An underwater vehicle's lower tail shell is removable. This piece joins one of its round lower corners to the fixed belly panel ahead of it.

- Ahead of the seam, the panel's inner radius is 319 mm.
- Behind it, the tail's inner radius is 318.6 mm at the seam, 314.6 mm at 20 mm and 310.6 mm at 40 mm.
- Four M6 screws enter through the tail, 20 mm behind the seam and square to its skin, at 12, 34, 56 and 78 degrees from the bottom. They reach 12 mm past the inner face.
- With the tail off, a round hull closure of 572 mm diameter slides past on the same axis.
- Stern thrusters load the four screws with about 110 N together.
- It stays on the panel when the tail comes off. It works in seawater, and four are made a year.

The closure's radius is 286 mm and the tail narrows to 310.6 mm, so I have 24.6 mm for the lap and its clearance. At 15 mm thick, it leaves 9.6 mm for the closure to slide past.

The piece is an arc of 86 degrees that reaches 40 mm to each side of the seam. Its front half fits the panel's cylinder and is bonded there. The rear half bends inward to follow the cone. Four 8 mm holes, 22 degrees apart, take melted-in M6 inserts, and stand square to the cone so that the screw heads sit flat. A 7 mm hole would be about 1 mm too small: it leaves a wall of only 0.5 mm round an M6 thread, and the usual melted-in inserts ask for a hole of about 8 mm.

Sheet bent to a cylinder would not follow the cone, and a mill would need four tilted set-ups for the holes. Sintered PA12 gives both faces and all holes in one step. The load is no concern: 110 N is less than 30 N for each insert.

The model, in OpenSCAD:

```openscad
/* Cone lap, built upside down. The origin lies on the hull's axis in the seam's plane, and y runs aft. The arc starts at +z, which
lies 2 degrees from the vehicle's bottom, so the holes stand at 10, 32, 54 and 76 degrees here. */

$fn = 96;

eps = 1;
BODY_R = 325;
SKIN = 6;
INNER_R = BODY_R - SKIN;
TAIL_LEN = 1010;
CONE_END_R = 55;  // the tail cones' last radius
CONE_CROWN = 18;  // how far their profile bulges
BOND = 0.2;  // glue line between shells; half of it lies between lap and panel
TAIL_SPARE = [0.3, 0.15];  // a tail's wall forms so much thicker, inward and outward
TAIL_SKIN = SKIN + TAIL_SPARE[0];
INSERT_D = 8;  // the hole for a melted-in M6 insert
LAP_T = 3;
LAP_ANGLE = 86;
END_LAP_W = 80;
END_LAP_T = 15;
LAP_SCREW_Y = 20;
CONE_SCREW_ANGLES = [12, 34, 56, 78];

function cone_slope(s) = (CONE_END_R - BODY_R + 4 * CONE_CROWN * (1 - 2 * s / TAIL_LEN)) / TAIL_LEN;

// A tail cone's radius at s behind its front edge.
function cone_radius(s, inset = 0) =
    let (t = s / TAIL_LEN)
    BODY_R + (CONE_END_R - BODY_R) * t + 4 * CONE_CROWN * t * (1 - t) - inset * norm([1, cone_slope(s)]);

// Bent over the seam between panel and tail; x is the radius, y runs aft.
module tail_lap_section() {
    half = END_LAP_W / 2;
    flat = INNER_R - BOND / 2;
    back = [
        [flat, -half],
        [flat, -LAP_T],
        for (s = [0, half]) [cone_radius(s, TAIL_SKIN), s]
    ];
    polygon([
        for (p = back) p - [END_LAP_T, 0],
        for (i = [len(back) - 1 : -1 : 0]) back[i]
    ]);
}

// Insert holes square to the cone; the angles run from its crown toward +x.
module cone_lap_inserts() {
    for (angle = CONE_SCREW_ANGLES)
        rotate([0, angle - 45 + LAP_ANGLE / 2, 0])
            translate([0, LAP_SCREW_Y, cone_radius(LAP_SCREW_Y, TAIL_SKIN)])
                rotate([atan(cone_slope(LAP_SCREW_Y)), 0, 0])
                    translate([0, 0, -END_LAP_T - eps])
                        cylinder(d = INSERT_D, h = END_LAP_T + 2 * eps);
}

difference() {
    rotate([-90, -90, 0])
        rotate_extrude(angle = LAP_ANGLE, $fn = 360)
            tail_lap_section();
    cone_lap_inserts();
}
```
